Each of a small quadcopter's four motors needs a fixed base to hold its stator and both bearings. Heights count from the mounting face. Below it is a 2 mm plastic pad with four 2.2 mm holes on a 9 mm circle; M2 screws come up through them and reach 1.5 mm past the face.

The two flanged bearings are 4 mm outside and 2 mm wide, with a flange 5 mm across and 0.6 mm thick; the outer faces of the pair lie at 0 and 6.1. The stator has a 5.24 mm bore and spans 3.2 to 5.2. Its coils hang down to 2.3, and three leads leave to one side at height 1.9, midway between two screws. The rotor turns at 65,000 rpm with 5.3 mN m and pulls up with 0.9 N; a bad landing presses down with 4 N. We need 40,000 a year.

At 65,000 rpm the bearings must share one axis, and the stator must be true to it. Bearing bore, tube and collar are therefore turned in one chucking. The mill then cuts the feet and threads.

The 3.99 mm bore gives the 4 mm bearings a light press. The lower flange sits in a 0.6 mm recess and the upper one on the tube's end at 5.5, so each bearing passes thrust into a shoulder. The 5.2 mm tube centres the stator, and a 6 mm collar sets its height at 3.2.

Four feet, 3.6 mm wide and 2 mm thick, carry the M2 threads. A screw that reaches 1.5 mm stays inside the foot and 0.8 mm below the coils. That is under four turns of thread, so I use 7075-T6 for its strength. The hollows between the feet save mass and let the leads out.

CAD program (CadQuery, mm):

```python
"""Motor base."""

import cadquery as cq

MOUNT_PCD, LOBE_D, FLANGE_T, FLANGE_R = 9, 3.6, 2, 2.1  # four M2 on a 9 mm circle
COLLAR_D, TUBE_D, TUBE_TOP = 6, 5.2, 5.5
BEARING_FLANGE_T = 0.6
BEARING_SEAT_D = 3.99
FLANGE_SEAT_D = 5.4
STATOR_Z = 3.2


def lobes(angle):
    return cq.Workplane("XY").slot2D(MOUNT_PCD + LOBE_D, LOBE_D, angle).extrude(FLANGE_T)


def cylinder(diameter, height):
    return cq.Workplane("XY").circle(diameter / 2).extrude(height)


flange = (
    lobes(45)
    .union(lobes(-45))
    .edges("|Z")
    .edges(cq.selectors.BoxSelector((-3, -3, -1), (3, 3, FLANGE_T + 1)))
    .fillet(FLANGE_R)
)

result = (
    flange
    .union(cylinder(COLLAR_D, STATOR_Z))
    .union(cylinder(TUBE_D, TUBE_TOP))
    .faces(">Z").edges().chamfer(0.1)
    .cut(cylinder(BEARING_SEAT_D, TUBE_TOP))
    .cut(cylinder(FLANGE_SEAT_D, BEARING_FLANGE_T))
    .edges("%CIRCLE")
    .filter(lambda e: abs(e.radius() - BEARING_SEAT_D / 2) < 1e-6)
    .chamfer(0.1)
    .cut(cq.Workplane("XY").polarArray(MOUNT_PCD / 2, 45, 360, 4).circle(1).extrude(FLANGE_T))  # M2
)
```
